Between the motor and the tilting axis of a sewer camera, an intermediate gear has to bridge the distance in a greased pocket 6 mm deep and 36 mm across. It turns on a fixed 6 mm stainless post as long as the pocket is deep, between a 15-tooth stainless pinion at 21.3 mm and a 45-tooth stainless gear at 30.3 mm on the opposite side, both of module 0.6 and 20°, with teeth from 0.3 to 4.8 and 0.5 to 5 mm above the pocket's base. The output takes up to 0.9 N m at about 7 rpm, and 150 gears are needed a year.

The centre distances fix the count: 2 × 21.3 / 0.6 − 15 = 56 teeth. At 34.8 mm over the tips it clears the pocket by 0.6 mm all round.

Each mesh carries 0.9 / 0.0135 = 67 N. The two forces add on the post to 133 N, or 133 / (6 × 5.8) = 3.8 MPa in the bore. At this slow speed free-cutting brass runs directly on the greased stainless post, so no bush or bearing is needed. It also avoids stainless rubbing on stainless in the teeth. Root stress is about 67 / (4.1 × 0.6 × 0.41) = 66 MPa.

The blank is turned, then hobbed. Its hub is 5.8 mm long, with 0.1 mm of play at each end. The teeth stand back 0.6 mm from the hub's ends, so only a 10 mm ring can touch the pocket.

CAD program (CadQuery, mm):

```python
"""Swivel idler."""

import math
import cadquery as cq

FINE_MODULE = 0.6
FINE_IDLER = 56
FINE_BACKLASH = 0.07
CHEEK_POCKET = 6


def flank(module, teeth, backlash):
    """One flank of a 20 degree involute tooth on +x, from root to tip, as (radius, angle)."""
    r = module * teeth / 2
    base, root, tip = r * math.cos(math.radians(20)), r - 1.25 * module, r + module
    involute = lambda at_r: math.tan(math.acos(base / at_r)) - math.acos(base / at_r)
    half = lambda at_r: math.pi / 2 / teeth - backlash / 2 / r + involute(r) - involute(at_r)
    return [(at_r, half(at_r)) for at_r in (root, (root + tip) / 2, tip)]


def gear(module, teeth, backlash, width):
    """A gear with a tooth on +x, standing on z = 0."""
    (root, root_a), (middle, middle_a), (tip, tip_a) = flank(module, teeth, backlash)
    step = math.tau / teeth
    polar = lambda r, a: (r * math.cos(a), r * math.sin(a))
    profile = cq.Workplane("XY").moveTo(*polar(root, -root_a))
    for k in range(teeth):
        a = k * step
        profile = (
            profile.threePointArc(polar(middle, a - middle_a), polar(tip, a - tip_a))
            .threePointArc(polar(tip, a), polar(tip, a + tip_a))
            .threePointArc(polar(middle, a + middle_a), polar(root, a + root_a))
            .threePointArc(polar(root, a + step / 2), polar(root, a + step - root_a))
        )
    return profile.close().extrude(width)


hub = cq.Workplane("XY", origin=(0, 0, 0.1)).circle(10 / 2).extrude(CHEEK_POCKET - 0.2)

idler = (
    gear(FINE_MODULE, FINE_IDLER, FINE_BACKLASH, CHEEK_POCKET - 1.4)
    .translate((0, 0, 0.7))
    .union(hub)
    .faces(">Z")
    .workplane(origin=(0, 0, 0))
    .hole(6.04)
)

result = idler
```
